Measured from the top of the head's floor on its centre line: x sideways, y rearward, z up (mm).
- The front of a robot's head, through which two ball-shaped camera pods look.
- Pods: 74 diameter, centred at x ±50, y 0, z 38. They tilt 15° down and 60° up and must never touch the face. Dust should stay out.
- Their flat fronts lie at y −22 when level.
- Floor: 251 wide in front, with R30 corners, reaching y −21. Two 3.4 holes at x ±100, y −15, with 2.9 tapping screws from below.
- Behind, at y 10, the head's shell, 262 wide and 88 high with upper corners R72, has a flat flange, with an opening 246 wide and 80 high, its upper corners R64.
- The shell should show as an even rim.
- Touched by hands, indoors; 100 a year.

I make the face as a 2.5 mm shell in sintered PA12, then fill and paint it. The screw bosses stand across the direction in which a mould would open, and 100 a year doesn't pay for slides.

Its outline is 251 mm wide and 82.5 mm high, so its rear edge rests on the flange just outside the opening and leaves the shell's rim in view. The front edge is rounded to R30, like the floor's corners.

Two spheres of 75.6 mm, on the pods' own centres, are cut out of it. That leaves a gap of 0.8 mm round the balls themselves, so they never touch the face, and near level it keeps most dust out. Tilted further, a pod's bare flat front turns in behind the edge of its opening: the gap grows to over 13 mm at the top at 60° up, and to over 4 mm at the bottom at 15° down. That lets in dust, and at the top a fingertip, which the pod can pinch on its way back. No edge of the face can follow the flat, so I ask the pods' designer for a clear dome over each flat front, 59.5 mm across and 15 mm high. It completes the ball, for which the spheres are cut, and keeps the gap at 0.8 mm at every tilt; a black foam ring from the lens to the dome keeps any lamps beside the lens from dazzling it. Level, the domes stand 16 mm proud of the face. No robot goes into use without them. In the flat front the openings are about 63 mm wide; upward they run into the rounded edge, which gives the cameras their view when tilted up. The thin edge round each opening is rounded to R0.5, as a feather edge would print badly and chip.

Two 9 mm bosses take the screws, so none shows in front.

CAD program (CadQuery, mm):

```python
"""Head face. Here z = 0 is the underside of the head's floor, 2 mm below the brief's datum."""

import cadquery as cq

LOOSE_FIT = 0.4  # an edge nearer than this to the outer skin is rounded
HEAD_W, HEAD_H, HEAD_R, HEAD_RIM, HEAD_WALL = 262, 90, 72, 5.5, 2.5
FACE_Y = -21
SPLIT_Y = 10
FACE_EDGE = 30
EYE_X = 50
EYE_Z = 40
SOCKET_LIP = 0.5  # radius of the face's edge round each pod
FLOOR_T = 2
POD_R = 37
POD_GAP = 0.8  # round the ball, and round the clear dome that completes it in front
FACE_BOSSES, HEAD_BOSS, HEAD_PILOT = [(100, -15)], (9, 12), (2.3, 10)
BOTH = (1, -1)

FACE_HOLES = [(s * x, y) for x, y in FACE_BOSSES for s in BOTH]


def pegs(places, d, height):
    """Upright cylinders standing on the floor's top."""
    return cq.Workplane("XY", origin=(0, 0, FLOOR_T)).pushPoints(places).circle(d / 2).extrude(height)


def dome(inset, y, edge):
    """The head's outline, so far in, from the split to y, with its far edge rounded."""
    above_floor = cq.Workplane("XY", origin=(0, 0, FLOOR_T)).box(HEAD_W, HEAD_W, HEAD_H, centered=(True, True, False))
    return (
        cq.Workplane("XZ", origin=(0, SPLIT_Y, 0))
        .rect(HEAD_W - 2 * inset, 2 * (HEAD_H - inset))
        .extrude(SPLIT_Y - y)
        .edges("|Y")
        .fillet(HEAD_R - inset)
        .faces("<Y")
        .edges()
        .fillet(edge)
        .intersect(above_floor)
    )


outer = dome(HEAD_RIM, FACE_Y, FACE_EDGE)
inner = dome(HEAD_RIM + HEAD_WALL, FACE_Y + HEAD_WALL, FACE_EDGE - HEAD_WALL)
pods = cq.Workplane("XZ").pushPoints([(s * EYE_X, EYE_Z) for s in BOTH]).sphere(POD_R + POD_GAP)
skin = outer.shells().val()


def on_skin(edge):
    return cq.Vertex.makeVertex(*edge.positionAt(0.5).toTuple()).distance(skin) < LOOSE_FIT


face = outer.cut(inner).cut(pods)
face = face.faces("%SPHERE").edges().filter(on_skin).fillet(SOCKET_LIP)
face = face.union(pegs(FACE_HOLES, *HEAD_BOSS)).cut(pegs(FACE_HOLES, *HEAD_PILOT))

result = face
```
